Two power transistors at up to 3,000 V are screwed to one earthed heat sink. Something must part them electrically and still pass their heat. Datum: middle of the sink's face at the circuit board's surface; z up.
- Sink face: flat, 80 mm wide, 40 mm high, standing on the board.
- Transistors: insulated backs, bodies 20 mm wide from z 5 to 31, centred at x ±24.5. Their bare legs run 2.9 mm in front of the backs, from z 5 down.
- An M3 screw passes through each body at z 25 into the sink.
- Average heat is under 2 W each.
- The surface path from body to aluminium should be at least 8 mm round the sides and top.
- Nothing limits the part beside or above the sink within 5 mm.
- 300 a year.

Silicone sheet that insulates and conducts heat does both jobs, and it is soft enough to fill the gaps under a screwed-down transistor. One piece behind both is simpler than two small ones, and it also covers the aluminium behind the bare legs.

I cut it 84 × 42 mm, so it stands 2 mm past the sink at both sides and the top. From a transistor's side the surface path is then 7.5 mm to the pad's edge, 0.5 mm round it and 2 mm back to the metal: 10 mm. At the top it is 13.5 mm. Cut flush with the sink, the side path would be only 6 mm.

The thickness is 0.5 mm. Taking 1 W/mK for the sheet, 0.0005 / (1 × 0.00052) is about 1 K/W under each body, so 2 W costs 2 K. Two 3.2 mm holes pass the screws closely, and the corners are R2.

The model, in CadQuery:

```python
"""Sink pad. Covers the face of the earthed heat sink, behind both IGBTs and their legs.

Drawn lying flat: y here is the brief's z, and the side at z = 0 lies on the sink.
"""

import cadquery as cq

SIDES = (-1, 1)
FILM_T = 0.5
SINK_W = 80
SINK_H = 40
IGBT_PITCH = 49
IGBT_SCREW_Z = 25

result = (
    cq.Workplane("XY")
    .box(SINK_W + 4, SINK_H + 2, FILM_T, centered=(True, False, False))
    .edges("|Z")
    .fillet(2)
    .cut(
        cq.Workplane("XY")
        .pushPoints([(side * IGBT_PITCH / 2, IGBT_SCREW_Z) for side in SIDES])
        .circle(3.2 / 2)
        .extrude(FILM_T)
    )
)
```
